Datum: crank axis at mid-width; x towards the plungers, y along the shaft, z up; mm.

This case holds the crank, three crossheads and 9.5 L of splash oil in a water pump.

- Bearing housings: spigots 149.9, flanges 204 seated at y ±173, M10 on a 130 square.
- Crossheads: 64.92 diameter, y 0 and ±88, sweeping x 110 to 258.
- Rods: 22 thick, swinging 11° up and down; big ends reach 95 above and below, 90 behind.
- Rod seals: 72 diameter, x 266 to 280; water drips ahead of them.
- Water head at x 375: M16 at y,z ±47.5,±59 and ±130,±53; 8 mm dowels at 141,20 and −141,−20.
- Rear cover at x −116: M10 at ±72,±115 and ±155,±60.
- Rails at z −150: M16 at x −50 and 270, y ±90.
- On top: M24x1.5 filler, M12 lifting eye, and three wick oilers over the plungers, with 6 mm holes into the nose at x 364, y 0 and ±88.

Two plungers thrust 25 kN each at once. 300 a year.

The thrust runs from the head face back to the bearings, so I keep the case in one piece with no joint across that path. It is sand cast in A356 aluminium, with 10 mm walls, parted at shaft height with 1.2° of draft, then bored and painted.

The 150 mm side bores let the crank in endways, and the open rear gives access to the rods. The crossheads run in 65 mm bores in a cast block from x 125 to 290. Slots 27 mm wide at its rear clear the swinging rods, and windows near its front let oil out.

A bulkhead from x 262 to 290 carries the rod seals and parts the oil from a well in the nose. Three 12 mm holes drain the drips from that well. Columns of metal round the head screws carry the thrust past it. The head's M16 threads are 32 mm deep, twice their diameter, because they are in aluminium.

CAD program (CadQuery, mm):

```python
"""Crankcase."""

import cadquery as cq

PITCH = 88
VALVE_PITCH = 95
CYLINDERS = (-PITCH, 0, PITCH)
STOCK = 3  # on the machined faces of castings
DRAFT = 1.2
LEAD = 1
COARSE = {8: 1.25, 10: 1.5, 12: 1.75, 14: 2, 16: 2}
FINE = 1.5
CASE_REAR = -116
CASE_FRONT = 375
CASE_HIGH = 119
CROWN_R = 1780
REAR_HALF, WAIST_HALF, NOSE_HALF, STEP_X, CASE_EDGE = 168, 138, 149, 270, 14
BOSS_D, BOSS_FACE, RECESS_D, RECESS_FLOOR = 216, 186, 207, 173
COVER_SQUARE, PAD_X, PAD_SIZE, BOSS_BLEND, RIB_T, EAR_R = 130, -47, (54, 66), 14, 9, 13
FOOT_X, FOOT_Y, FOOT_W, FOOT_Z, ARCH = (-50, 270), 90, 40, -150, 10
FILLER_X, FILLER_Z, FILLER_M, EYE_X, EYE_Z, OILER_X, OILER_Z = 88, 118, 24, 274, 100, 364, 84
CASE_WALL, WINDOW_HALF, WELL_HALF, WELL_HIGH, SIDE_BORE, FILLER_RECESS, FILLER_RELIEF = 10, 144, 133, 65, 150, (30.5, 2), (24.5, 4)
GUIDE_D, GUIDE_REAR, GUIDE_WINDOW, BULKHEAD, OIL_SEAL_D, OIL_SEAL_X = 65, 125, 36, (262, 290), 72, 266
TOP_SEATS = ((FILLER_X, FILLER_Z, 42), (EYE_X, EYE_Z, 26))
REAR_SCREWS = [(s * y, t * z) for y, z in ((72, 115), (155, 60)) for s in (-1, 1) for t in (-1, 1)]
REAR_EARS = REAR_SCREWS[:4]
COVER_SCREWS = [(s * COVER_SQUARE / 2, t * COVER_SQUARE / 2) for s, t in ((-1, 1), (1, -1), (1, 1), (-1, -1))]
FOOT_BOLTS = [(x, s * FOOT_Y) for s in (-1, 1) for x in FOOT_X]
SHANK_T = 22
INLET_SCREWS = [(s * y, t * z) for y, z in ((VALVE_PITCH / 2, 59), (130, 53)) for s in (-1, 1) for t in (-1, 1)]
DOWEL_D = 8
DOWEL_L = 24
CASE_DOWELS = [(s * 141, s * 20) for s in (-1, 1)]


def within(low, high):
    return cq.selectors.BoxSelector(low, high)


def rods(points, way, d, length):
    """Like cylinders that start at these points."""
    return cq.Workplane().add([cq.Solid.makeCylinder(d / 2, length, cq.Vector(*p), cq.Vector(*way)) for p in points])


def cut_seat(body, points, way, d, depth):
    """A bore with a lead-in, from each of these points."""
    leads = [cq.Solid.makeCone(d / 2 + LEAD, d / 2, LEAD, cq.Vector(*p), cq.Vector(*way)) for p in points]
    return body.cut(rods(points, way, d, depth)).cut(cq.Workplane().add(leads))


def holes(points, way, d, depth, pitch=0):
    """A set of like holes; with a pitch they are tapped to that depth and drilled two pitches deeper."""
    return dict(points=points, way=way, d=d, depth=depth, pitch=pitch)


def dowel_holes(x, places, way):
    return holes([(x, y, z) for y, z in places], (way, 0, 0), DOWEL_D, DOWEL_L / 2 + 1)


def cut_holes(body, *sets):
    for h in sets:
        body = body.cut(rods(h["points"], h["way"], h["d"], h["depth"]))
        if h["pitch"]:
            body = body.cut(rods(h["points"], h["way"], h["d"] - h["pitch"], h["depth"] + 2 * h["pitch"]))
    return body


def keep_between(body, x=(-999, 999), y=(-999, 999), z=(-999, 999)):
    """Machines a casting back to these faces."""
    block = cq.Workplane(origin=(sum(x) / 2, sum(y) / 2, sum(z) / 2)).box(x[1] - x[0], y[1] - y[0], z[1] - z[0])
    return body.intersect(block)


def round_top(body, r):
    """Rounds the long edge between the side and the crown."""
    return body.edges().filter(lambda e: all(v.Z > 50 and v.Y > 100 for v in e.Vertices())).fillet(r)


def case_crown(wall):
    """All that lies under the top of the case, less a wall: a barrel behind the shaft and a dome ahead of it."""
    r, centre = CROWN_R - wall, CASE_HIGH - CROWN_R
    rear, front = CASE_REAR - 40, CASE_REAR + 560
    return (
        cq.Workplane("XZ")
        .moveTo(rear, -20)
        .lineTo(front, -20)
        .lineTo(front, centre + (r**2 - front**2) ** 0.5)
        .threePointArc((front / 2, centre + (r**2 - (front / 2) ** 2) ** 0.5), (0, centre + r))
        .lineTo(rear, centre + r)
        .close()
        .revolve(7, (1, centre, 0), (0, centre, 0))
    )


def case_casting():
    """The outside of the crankcase as cast, parted at shaft height."""
    outline = [(CASE_REAR - 30, -5), (CASE_FRONT + 15, -5), (CASE_FRONT + 15, NOSE_HALF), (STEP_X + 8, NOSE_HALF), (STEP_X - 8, WAIST_HALF),
               (20, WAIST_HALF), (-80, REAR_HALF), (CASE_REAR - 30, REAR_HALF)]
    plan = (
        cq.Sketch()
        .face(cq.Wire.makePolygon([cq.Vector(*p) for p in outline], close=True))
        .vertices(within((-90, 0, -1), (30, 999, 1)))
        .fillet(120)
        .reset()
        .vertices(within((STEP_X - 9, 0, -1), (STEP_X + 9, 999, 1)))
        .fillet(CASE_EDGE + 3)
        .reset()
    )
    quarter = cq.Workplane("XY").placeSketch(plan).extrude(CASE_HIGH + 5, taper=DRAFT).intersect(case_crown(0))
    quarter = round_top(quarter, CASE_EDGE)

    # bearing boss
    quarter = quarter.union(
        cq.Workplane(obj=cq.Solid.makeCone(BOSS_D / 2 + 5, BOSS_D / 2, 90, cq.Vector(0, BOSS_FACE + STOCK - 90, 0), cq.Vector(0, 1, 0)))
    )
    quarter = keep_between(quarter, y=(0, 999), z=(0, 999))
    boss = max(quarter.faces("%CONE").vals(), key=lambda f: f.Area())
    blend = [e for e in boss.Edges() if e.positionAt(0.5).z > 1 and e.positionAt(0.5).y < BOSS_FACE]
    quarter = quarter.newObject(blend).fillet(BOSS_BLEND)

    rib_x, rib_end = BOSS_D / 2 - 10, STEP_X + 20
    rib = (
        cq.Workplane("YZ", origin=(rib_x, 0, 0))
        .polyline([(WAIST_HALF - 5, 0), (NOSE_HALF - 1, 0), (NOSE_HALF - 1.2, RIB_T / 2), (WAIST_HALF - 5, RIB_T / 2 + 3)])
        .close()
        .extrude(rib_end - rib_x)
        .edges(cq.selectors.NearestToPointSelector(((rib_x + rib_end) / 2, NOSE_HALF - 1.2, RIB_T / 2)))
        .fillet(3)
    )
    # the seam of the rib with the case, without the rib's own long edges
    quarter = (
        quarter.union(rib)
        .edges(within((rib_x, WAIST_HALF - 5, 0.1), (rib_end, NOSE_HALF, 8)))
        .filter(lambda e: e.Length() < 50 or e.Center().y < WAIST_HALF)
        .fillet(3)
    )

    # boss of a rear cover screw
    ear_y, ear_z = REAR_SCREWS[3]
    ear = (
        cq.Workplane("XZ", origin=(CASE_REAR - 30, ear_y, ear_z))
        .moveTo(96, 0)
        .lineTo(0, 0)
        .lineTo(0, -EAR_R)
        .lineTo(60, -EAR_R)
        .tangentArcPoint((96, -3), relative=False)
        .close()
        .revolve(360, (0, 0, 0), (1, 0, 0))
    )
    quarter = keep_between(quarter.union(ear), x=(CASE_REAR - STOCK, CASE_FRONT + STOCK))
    case = quarter.mirror("XZ", union=True).mirror("XY", union=True)

    # pad for the rating plate
    plate = cq.Sketch().rect(*PAD_SIZE).vertices().fillet(3).reset()
    case = case.union(cq.Workplane("XY", origin=(PAD_X, 0, CASE_HIGH - 1)).placeSketch(plate).extrude(3.5, taper=10))
    for x, top, d in TOP_SEATS:
        case = case.union(cq.Workplane(obj=cq.Solid.makeCone(d / 2 + 7, d / 2, 12, cq.Vector(x, 0, top - 10), cq.Vector(0, 0, 1))))
    # pads of the wick oilers
    case = case.union(
        cq.Workplane("XY", origin=(OILER_X - 19, 0, OILER_Z - 9))
        .pushPoints([(0, y) for y in CYLINDERS])
        .slot2D(38 + 21, 21)
        .extrude(9, taper=10)
    )

    middle = sum(FOOT_X) / 2
    foot = cq.Sketch().rect(FOOT_X[1] - FOOT_X[0] + FOOT_W, FOOT_W).vertices().fillet(3).reset()
    for s in (-1, 1):
        case = case.union(
            cq.Workplane("XY", origin=(middle, s * FOOT_Y, FOOT_Z - STOCK)).placeSketch(foot).extrude(75, taper=-DRAFT)
        )
    arch = (
        cq.Workplane("XZ", origin=(middle, WAIST_HALF, FOOT_Z + ARCH - 10))
        .placeSketch(cq.Sketch().trapezoid(FOOT_X[1] - FOOT_X[0] - FOOT_W, 20, 84))
        .extrude(2 * WAIST_HALF)
        .edges("|Y and >Z")
        .fillet(5)
    )
    return case.cut(arch)


def case_room():
    """What the core leaves: crank room, crosshead guides, side bores and the drip well in the nose"""
    inner, back = WAIST_HALF - CASE_WALL, CASE_REAR - 10
    room = (
        cq.Workplane("XY")
        .polyline([(back, 0), (BULKHEAD[0], 0), (BULKHEAD[0], inner), (-5, inner), (-85, WINDOW_HALF), (back, WINDOW_HALF)])
        .close()
        .extrude(CASE_HIGH)
        .edges("|Z")
        .edges(within((-90, 1, 0), (0, 999, 999)))
        .fillet(40)
        .intersect(case_crown(CASE_WALL))
    )
    room = (
        round_top(room, CASE_WALL)
        .faces(">X")
        .edges()
        .filter(lambda e: min(e.Center().y, e.Center().z) > 1)
        .fillet(5)
        .mirror("XZ", union=True)
        .mirror("XY", union=True)
    )

    guide_l = BULKHEAD[1] - GUIDE_REAR
    guide_ends = [(GUIDE_REAR, y, 0) for y in CYLINDERS]
    guides = (
        cq.Workplane("YZ", origin=(GUIDE_REAR, 0, 0))
        .rect(2 * WAIST_HALF, 44)
        .extrude(guide_l)
        .union(
            cq.Workplane("YZ", origin=(GUIDE_REAR, 0, 0))
            .pushPoints([(y, 0) for y in CYLINDERS])
            .circle(GUIDE_D / 2 + CASE_WALL)
            .extrude(guide_l)
        )
        .edges("|X")
        .edges(within((GUIDE_REAR, 1 - WAIST_HALF, -99), (BULKHEAD[1], WAIST_HALF - 1, 99)))
        .fillet(6)
    )
    room = room.cut(guides)

    # slots that clear the rods, and windows that let the oil out ahead of each crosshead
    for x, length, width in ((GUIDE_REAR, 76, SHANK_T + 5), (BULKHEAD[0] - GUIDE_WINDOW / 2, GUIDE_WINDOW, GUIDE_WINDOW)):
        room = room.union(
            cq.Workplane("XY", origin=(x, 0, 0))
            .pushPoints([(0, y) for y in CYLINDERS])
            .box(length, width, 2 * GUIDE_D)
            .edges("|Z")
            .fillet(5)
        )
    room = room.cut(rods([(back, y, z) for y, z in REAR_EARS], (1, 0, 0), 2 * EAR_R, 48))

    well = (
        cq.Workplane("YZ", origin=(BULKHEAD[1], 0, 0))
        .rect(2 * WELL_HALF, 2 * WELL_HIGH)
        .extrude(CASE_FRONT + 10 - BULKHEAD[1])
        .cut(rods([(BULKHEAD[1] - 5, y, z) for y, z in INLET_SCREWS], (1, 0, 0), 34, CASE_FRONT + 20 - BULKHEAD[1]))
        .edges("|X")
        .fillet(4)
        .faces("<X")
        .edges()
        .fillet(2)
    )
    room = room.union(well).union(rods(guide_ends, (1, 0, 0), GUIDE_D - 5, guide_l))
    for d, start in ((SIDE_BORE, inner - 5), (RECESS_D, RECESS_FLOOR + STOCK)):
        for s in (-1, 1):
            room = room.union(rods([(0, s * start, 0)], (0, s, 0), d - 2 * STOCK, BOSS_FACE + 10 - start))
    return room


REAR_HOLES = holes([(CASE_REAR, y, z) for y, z in REAR_SCREWS], (1, 0, 0), 10, 20, COARSE[10])
NOSE_HOLES = (holes([(CASE_FRONT, y, z) for y, z in INLET_SCREWS], (-1, 0, 0), 16, 32, COARSE[16]),
              dowel_holes(CASE_FRONT, CASE_DOWELS, -1))
SIDE_HOLES = {s: holes([(x, s * RECESS_FLOOR, z) for x, z in COVER_SCREWS], (0, -s, 0), 10, 22, COARSE[10]) for s in (-1, 1)}
TOP_HOLES = (holes([(FILLER_X, 0, FILLER_Z)], (0, 0, -1), FILLER_M, 20, FINE), holes([(EYE_X, 0, EYE_Z)], (0, 0, -1), 12, 25, COARSE[12]),
             holes([(OILER_X, y, OILER_Z) for y in CYLINDERS], (0, 0, -1), 6, 22))
UNDER_HOLES = (holes([(x, y, FOOT_Z) for x, y in FOOT_BOLTS], (0, 0, 1), 16, 29, COARSE[16]),
               holes([(CASE_FRONT - 45, y, -CASE_HIGH + 25) for y in CYLINDERS], (0, 0, 1), 12, 32))  # drains of the drip well

case = case_casting().cut(case_room())
case = keep_between(case, (CASE_REAR, CASE_FRONT), (-BOSS_FACE, BOSS_FACE), (FOOT_Z, 999))
for s in (-1, 1):
    floor = [(0, s * RECESS_FLOOR, 0)]
    case = case.cut(rods(floor, (0, s, 0), RECESS_D, 20))
    case = cut_seat(case, floor, (0, -s, 0), SIDE_BORE, RECESS_FLOOR - WAIST_HALF + CASE_WALL + 2)
seals = [(BULKHEAD[1], y, 0) for y in CYLINDERS]
case = cut_seat(case, seals, (-1, 0, 0), OIL_SEAL_D, BULKHEAD[1] - OIL_SEAL_X)
case = case.cut(rods(seals, (-1, 0, 0), GUIDE_D, BULKHEAD[1] - GUIDE_REAR))
for x, top, d in TOP_SEATS:
    case = case.cut(rods([(x, 0, top)], (0, 0, 1), d + 4, 5))
for d, depth in (FILLER_RECESS, FILLER_RELIEF):
    case = case.cut(rods([(FILLER_X, 0, FILLER_Z)], (0, 0, -1), d, depth))
case = cut_holes(case, REAR_HOLES, *NOSE_HOLES, *SIDE_HOLES.values(), *TOP_HOLES, *UNDER_HOLES)

result = case
```
